After its leads are soldered, a small connector box still lacks two walls: the rear and the inner end. This part closes both and comes off for repairs.

Datum: connector axis at the panel's inner face; Y to the rear, Z up.

- Panel 1.2 mm thick
- Roof underside at Z 9.1; floor's outer face at Z −17.4
- Roof and floor end 14.5 mm from the panel
- A tab's outer face lies at Y 8, with M2 threads at Z −12.6, 4.3 and 10.3 mm from the panel
- A motor plate's edge stands at Y −7.8
- Screwdriver access from the rear only
- No load but handling; dry indoor air; 600 a year

Two walls that meet at a corner make one L-shaped sheet with a single bend. It carries no load, so 0.8 mm DC01 is enough, laser-cut and zinc-plated against rust.

The rear wall lies flat on the tab at Y 8 and runs forward over the panel's edge, hiding the joint. Two 2.2 mm holes pass the M2 screws, both driven from the rear. The end wall stands 14.8 mm from the panel, 0.3 mm beyond roof and floor, so bending errors there do not hold the cover off its tab. It stops at Y −7.6, just short of the motor plate.

In height the sheet runs from the roof's underside to Z −17.1, which keeps its lower edge 0.3 mm above the floor's outer face.

The model, in build123d:

```python
"""Connector cover. The box's rear and end wall, from the brief's origin, but here X runs to the rear, Y up and Z out through the panel."""

from build123d import *

CLEAR = {1.6: 1.8, 2: 2.2, 2.5: 2.9}
PLUG_Z = 18
BOX_T, BOX_R, BOX_FRONT, BOX_REAR, BOX_TOP, BOX_DEPTH, BOX_GAP = 1.2, 0.6, -7.6, 8, 10.3, 14.8, 0.3  # the roof clears an 18 mm socket
BOX_BOTTOM = 0.6 - PLUG_Z
BOX_BEND = BOX_T + BOX_R
BOX_COVER_T = 0.8  # rear and end wall are a cover, which goes on after the nut is tight and the leads are soldered
TAB_W = 6
TAB_SCREWS = [(BOX_BOTTOM + BOX_BEND + TAB_W / 2, z) for z in (-4.3, -10.3)]
DOWN = (Align.CENTER, Align.CENTER, Align.MAX)


def bore(d, depth, lead=0):
    Cylinder(d / 2, depth, align=DOWN, mode=Mode.SUBTRACT)
    if lead:
        Cone(d / 2, d / 2 + lead, lead, align=DOWN, mode=Mode.SUBTRACT)


def facing(way, points):
    """Locations at 3D points in a face that looks along way."""
    return Locations(*[Plane(p, z_dir=way).location for p in points])


def folded(plane, middle, thickness, radius):
    """The section of a bent sheet, from the corners of its middle line and its inside radius."""
    with BuildSketch(plane) as section:
        with BuildLine():
            FilletPolyline(*middle, radius=radius + thickness / 2)
        trace(line_width=thickness)
    return section.sketch


t, top, bottom = BOX_COVER_T, BOX_TOP - BOX_T, BOX_BOTTOM + BOX_GAP
wall, end = BOX_REAR + t / 2, -BOX_DEPTH - t / 2
with BuildPart() as cover:
    extrude(folded(Plane.XZ.offset(-bottom), [(wall, BOX_T), (wall, end), (BOX_FRONT, end)], t, BOX_R), top - bottom, dir=(0, 1, 0))
    with facing((1, 0, 0), [(BOX_REAR + t, v, z) for v, z in TAB_SCREWS]):
        bore(CLEAR[2], t)

result = cover.part
```
